The front of a reception robot's base looks like a pair of shoes, and each toe carries a black trim panel; this one is for the robot's right toe, 50 a year. It is fixed to the painted outside of a plastic cover, a double-curved surface supplied as CAD data, whose foremost line lies 365 mm ahead of the neck axis at 50 mm above the floor, 355 at 88 mm and 331 at 114 mm. It may cover the area from 20 to 170 mm right of the middle and from 60 to 125 mm above the floor, must stand less than 2 mm proud so that it doesn't catch on things, and sees only light knocks and cleaning indoors.

The panel has to follow a surface that curves both ways, so a flat sheet would need a forming tool, which 50 a year don't justify. I print it in resin, which gives a thin piece with a fine surface, then sand it and paint it black.

Its back is the cover's surface moved out by 0.1 mm, the room for glue, so it needs no screws through the cover. It is 1.2 mm thick and stands 1.3 mm proud, inside the 2 mm allowed.

The outline is one smooth closed curve as seen from the front, about 136 mm wide and 51 mm high, with no sharp corner where a shoe or a mop could start to peel it off. It is cut straight back along the robot's length, so the edge looks the same from the front whatever the surface does behind it.

CAD program (build123d, mm):

```python
"""Nose panel right."""

import math
from functools import cache
from build123d import *

BOND = 0.1
BASE_PLAN = ((27, -350), (58, -363), (98, -365), (134, -353), (160, -324), (174, -280), (182, -220), (189, -140), (195, -60), (197, 0), (198, 55), (198, 102), (194, 128), (179, 141), (144, 145), (80, 145))
BASE_WAIST = -60
BASE_ROWS = ((50, 198, -365, -337, 145), (88, 196, -355, -327, 142), (114, 194, -331, -294, 138), (134, 190, -292, -236, 131), (149, 180, -241, -178, 119), (159, 161, -188, -140, 99), (163, 128, -130, -105, 66))
NOSE_PANEL = ((26, 78), (34, 93), (62, 109), (103, 117), (137, 114), (156, 99), (162, 80), (158, 69), (143, 66), (95, 66), (45, 67), (30, 70))  # x, z
PANEL_T = 1.2


def graded(rows, count):
    """Rows at even steps, on curves that pass through the given ones and never overshoot them."""
    steps = [math.hypot(b[0] - a[0], max(abs(v - u) for u, v in zip(a[1:], b[1:]))) for a, b in zip(rows, rows[1:])]
    rates = [[(v - u) / h for u, v in zip(a, b)] for a, b, h in zip(rows, rows[1:], steps)]
    slopes = [rates[0], *([2 * p * q / (p + q) if p * q > 0 else 0 for p, q in zip(a, b)] for a, b in zip(rates, rates[1:])), rates[-1]]
    out = []
    for i in range(count):
        s, k = i * sum(steps) / (count - 1), 0
        while k < len(steps) - 1 and s > steps[k]:
            s, k = s - steps[k], k + 1
        t, h = s / steps[k], steps[k]
        out.append([(1 + 2 * t) * (1 - t) ** 2 * a + t * (1 - t) ** 2 * h * p + t * t * (3 - 2 * t) * b + t * t * (t - 1) * h * q
                    for a, b, p, q in zip(rows[k], rows[k + 1], slopes[k], slopes[k + 1])])
    return out


def oval(z, half, front, back, fullness=2.0, x=0.0):
    """Points round a level section, anticlockwise from its back. Fullness 2 is an ellipse, 4 nearly square."""
    ring = []
    for k in range(24):
        c, s = math.cos(math.radians(90 + 15 * k)), math.sin(math.radians(90 + 15 * k))
        r = (abs(c) ** fullness + abs(s) ** fullness) ** (-1 / fullness)
        ring.append(Vector(x + half * r * c, (front + back) / 2 + (back - front) / 2 * r * s, z))
    return ring


def shoes(z, half, toe, notch, tail):
    """Points round a level section of the base: its plan at the skirt, drawn in to these sizes."""
    _, half_0, toe_0, _, tail_0 = BASE_ROWS[0]
    side = [(x * half / half_0, BASE_WAIST + (y - BASE_WAIST) * ((toe if y < BASE_WAIST else tail) - BASE_WAIST) / ((toe_0 if y < BASE_WAIST else tail_0) - BASE_WAIST))
            for x, y in BASE_PLAN]
    side[0] = (side[0][0], (notch + side[1][1]) / 2)
    return [Vector(x, y, z) for x, y in [(0, tail), *((-x, y) for x, y in reversed(side)), (0, notch), *side]]


@cache
def body(rows, wall=0.0, ends=(-1, -1), section=oval, count=20):
    """A smooth solid through level sections. With a wall, the room inside; ends: how far its floor and roof lie inside the first and last row."""
    rings = [section(*row) for row in graded(rows, count)]
    lengths = [0.0]
    for a, b in zip(rings[0], rings[0][1:] + rings[0][:1]):
        lengths.append(lengths[-1] + (1 if section is oval else math.sqrt((b - a).length)))
    if wall:
        rooms = []
        for i, ring in enumerate(rings):
            below, above = rings[max(i - 1, 0)], rings[min(i + 1, count - 1)]
            room = []
            for k, point in enumerate(ring):
                along = (ring[(k + 1) % len(ring)] - point).normalized() + (point - ring[k - 1]).normalized()
                inner = point - along.cross(above[k] - below[k]).normalized() * wall
                room.append(Vector(inner.X, inner.Y, {0: point.Z + ends[0], count - 1: point.Z - ends[1]}.get(i, inner.Z)))
            rooms.append(room)
        rings = rooms
    return Solid.make_loft([Wire([Edge.make_spline(ring, periodic=True, parameters=lengths)]) for ring in rings])


@cache
def make_nose_panel_left():
    with BuildPart() as panel:
        with BuildSketch(Plane.XZ.offset(250)):
            with BuildLine():
                Spline(*NOSE_PANEL, periodic=True)
            make_face()
        extrude(amount=150, dir=(0, -1, 0))
        add(body(BASE_ROWS, -BOND - PANEL_T, (-1, -BOND - PANEL_T), shoes, 26), mode=Mode.INTERSECT)
        add(body(BASE_ROWS, -BOND, (-1, -BOND), shoes, 26), mode=Mode.SUBTRACT)
    return panel.part


result = mirror(make_nose_panel_left(), Plane.YZ)
```
